A sprung wheel arm on an indoor robot needs an axis to swing on.

- The arm has two polymer bushes of 10.04 mm bore, each 10 mm long, centred 8 mm to either side of its middle.
- The arm sits in an aluminium fork with 10 mm holes. The ears are 7.85 mm thick and measure 42 mm over their outsides.
- It swings 5.6 degrees each way, many times a day, without grease.
- If the robot tips onto this wheel, 392 N acts 40 mm outside the arm's middle: a twist of 15.7 N m, which the fork's ears take as about 460 N each.
- It must not creep out sideways, and a mechanic must be able to take it out with hand tools.
- Floors are mopped.
- Make 1,200 a year.

Bending sizes this pin. Between an ear's middle and the nearer bush's middle lie 9.1 mm, so 460 N gives about 4.2 N m. At 9.96 mm diameter that is 43 MPa, low for stainless steel 303, which also stands mop water and gives the bushes a clean running surface.

The diameter slides into the fork's 10 mm holes and leaves 0.08 mm in the bushes, so the arm moves freely and the pin needs no press.

Two grooves, 8 mm in diameter and 1.05 mm wide, take standard 8 mm snap clips. Their inner edges are 42.2 mm apart, 0.2 mm more than the fork, so the clips hold the pin without pinching the ears. They lie outside the ears, where no bending reaches them. The pin runs on past each groove to 50 mm overall, with chamfered ends to lead it in. It is plain turning from bar.

CAD program (CadQuery, mm):

```python
"""Pivot pin."""

import cadquery as cq

PIN_OUT = [(9.96, -25, -22.15), (8, -22.15, -21.1), (9.96, -21.1, 21.1), (8, 21.1, 22.15), (9.96, 22.15, 25)]

pin = cq.Workplane("XY")
for d, low, high in PIN_OUT:
    pin = pin.union(cq.Workplane("XY", origin=(0, 0, low)).circle(d / 2).extrude(high - low))

# lead-in chamfers
edge = 0.4
pin = pin.faces("<Z or >Z").edges().chamfer(edge)

result = pin
```
